A toy puppy takes up a small bone with a magnet in its muzzle. The bone is a closed shell round a magnet of its own, and this part is half of that shell; two alike should make a bone.

- Magnet: a ferrite block of 10 by 2.5 by 2 mm, 0.24 g, lying flat in the middle of the bone.
- Its broad faces may lie no deeper than 1.5 mm under the surface, on either side, or the pull at the mouth gets too weak.
- The complete bone must weigh less than 1 g, since the muzzle has to lift it from the floor.
- The magnet must never come out, even after drops and chewing.
- No sharp edges; it should read at once as a dog's bone and be easy for a child to pick up.
- Volume: 400,000 halves a year.

Two equal halves need one mould shape, provided that each fits its own copy turned over. So each half has a 1.6 mm dowel at one end and a matching hole at the other, 7.4 mm from the middle.

The outline has four round knobs and a 4.8 mm waist, 20.6 by 7.8 mm in all. Each half is 2.3 mm thick. A pocket 1.1 mm deep takes half of the magnet with 0.1 mm of room all round, which leaves 1.2 mm over its broad face. The large rounding of the outside comes closest at the pocket's upper edges, where 0.7 mm is left. That is the thinnest place and the one to watch in drop tests.

ABS suits this, because solvent welds the two flat faces into one closed shell. The bone comes to about 0.65 g with its magnet.

The part in FreeCAD (millimetres):

```python
"""Bone half. Two of these are bonded face to face round the magnet."""

import FreeCAD as App
import Part
from FreeCAD import Vector
from math import asin, cos, sin, sqrt

PLAY = 0.1
GLUE = 0.05
LEAD = 0.3
DOWEL_D = 1.6
BONE_L, BONE_W, BONE_KNOB_R, BONE_WAIST, BONE_SWEEP, BONE_R = 20.6, 7.8, 2.35, 4.8, 9, 2.3
BONE_MAGNET, BONE_DOWEL_X, BONE_DOWEL_L = (10, 2.5, 2), 7.4, 1
Z = Vector(0, 0, 1)


def pin(at, way, d, length):
    """A pin with a lead-in at its tip."""
    body = Part.makeCylinder(d / 2, length, at, way)
    circles = [e for e in body.Edges if isinstance(e.Curve, Part.Circle)]
    tip = max(circles, key=lambda e: e.Curve.Center.dot(way))
    return body.makeChamfer(LEAD, [tip])


def bone_outline(length, width, knob, waist, sweep):
    """Four knobs, two hollow flanks of radius sweep, and a notch at each end."""
    notch = 0.6
    knob_x, knob_y = length / 2 - knob, width / 2 - knob

    # Centre of the flank arc, and where it touches the knob
    flank_y = waist / 2 + sweep
    flank_x = knob_x - sqrt((sweep + knob) ** 2 - (flank_y - knob_y) ** 2)
    turn = asin((knob_x - flank_x) / (sweep + knob))

    # Centre of the notch arc, and where it touches the knob
    notch_x = knob_x + sqrt((knob + notch) ** 2 - knob_y ** 2)
    share = knob / (knob + notch)

    # Upper right quarter, from the notch to the waist
    quarter = [
        Vector(knob_x + share * (notch_x - knob_x), knob_y * (1 - share), 0),
        Vector(length / 2, knob_y, 0),
        Vector(flank_x + sweep * sin(turn), flank_y - sweep * cos(turn), 0),
        Vector(flank_x + sweep * sin(turn / 2), flank_y - sweep * cos(turn / 2), 0),
        Vector(flank_x, waist / 2, 0),
    ]
    lower = [Vector(p.x, -p.y, 0) for p in reversed(quarter)]
    half = lower + [Vector(notch_x - notch, 0, 0)] + quarter

    # Each end is five arcs, then a straight line along the waist
    edges = []
    for side in (1, -1):
        points = [p * side for p in half]
        for i in range(0, 10, 2):
            edges.append(Part.Arc(points[i], points[i + 1], points[i + 2]).toShape())
        edges.append(Part.LineSegment(points[-1], points[0] * -1).toShape())
    return Part.Face(Part.Wire(edges))


outline = bone_outline(BONE_L, BONE_W, BONE_KNOB_R, BONE_WAIST, BONE_SWEEP)
part = outline.extrude(Z * BONE_R)
part = part.makeFillet(BONE_R - 0.15, [e for e in part.Edges if e.CenterOfMass.z > BONE_R - 0.01])

length, width, height = (size + 2 * PLAY for size in BONE_MAGNET)
part = part.cut(Part.makeBox(length, width, height, Vector(-length / 2, -width / 2, -height / 2)))
part = part.cut(Part.makeCylinder(DOWEL_D / 2 + GLUE, BONE_DOWEL_L + 2 * PLAY, Vector(-BONE_DOWEL_X, 0, 0)))
part = part.fuse(pin(Vector(BONE_DOWEL_X, 0, 0.5), -Z, DOWEL_D, BONE_DOWEL_L + 0.5))

result = part.removeSplitter()
Part.show(result)
```
